A sealed equipment box has a removable lid held by M5 screws. Each screw needs a threaded seat in the box's 3 mm steel rim, and that seat must also limit the gasket's compression.

Requirements:
- The rim has an 8.2 mm hole. From the hole's axis it is at least 7 mm to a wall and 8 mm to the rim's free edge.
- The lid's underside must stop 2 mm above the rim; the sponge gasket is 3 mm thick when free.
- Screws enter 7 mm below the lid's underside.
- A hose may push one seat sideways with 390 N at the lid's underside.
- Water must not reach the box through the thread.
- It must stay in the rim permanently, seal there and not turn with the screw.
- Quantity: 1320 a year.

A blind, stepped bush does three jobs: thread, seal and gasket stop. I turn it from S235 bar, which welds readily to the rim.

The 8 mm neck is 5 mm long: 3 mm through the rim and 2 mm above it, so the lid lands on metal. Below, a 10 mm body forms the locating shoulder and still leaves at least 2 mm to the wall for the weld.

The M5 thread is 8.5 mm deep for 7 mm of screw. The drill stops at 10.5 mm, and after its point 1.7 mm of solid metal closes the 13.5 mm bush. The weld lies under the rim and the neck stands free in its hole, so the sideways push bends it over its full 5 mm: 390 N × 5 mm on the threaded neck gives about 46 MPa, well below the 235 MPa at which S235 yields. A 0.3 mm chamfer breaks the neck's upper edge.

The model, in CadQuery:

```python
"""Lid bush. A blind nut, welded tight under the box's rim; the lid seats on its neck, which sets the gasket's squeeze."""

import math
import cadquery as cq

RIM_T = 3
GASKET_GAP = 2
BUSH_NECK, BUSH_D, BUSH_L, BUSH_THREAD, BUSH_DRILL = 8, 10, 13.5, 8.5, 10.5


def tap(d, core, thread, depth):
    """A blind tapped hole along -z that ends in the point of a 118 degree drill."""
    point = core / 2 / math.tan(math.radians(59))
    return (
        cq.Workplane("XZ")
        .polyline([
            (0, 0),
            (d / 2, 0),
            (d / 2, -thread),
            (core / 2, -thread),
            (core / 2, -depth),
            (0, -depth - point),
        ])
        .close()
        .revolve(360, (0, 0), (0, 1))
    )


shoulder = -GASKET_GAP - RIM_T
bush = (
    cq.Workplane("XY")
    .circle(BUSH_NECK / 2)
    .extrude(shoulder)
    .faces(">Z")
    .edges()
    .chamfer(0.3)
    .faces("<Z")
    .workplane()
    .circle(BUSH_D / 2)
    .extrude(BUSH_L + shoulder)
    .cut(tap(5, 4.2, BUSH_THREAD, BUSH_DRILL))
)

result = bush
```
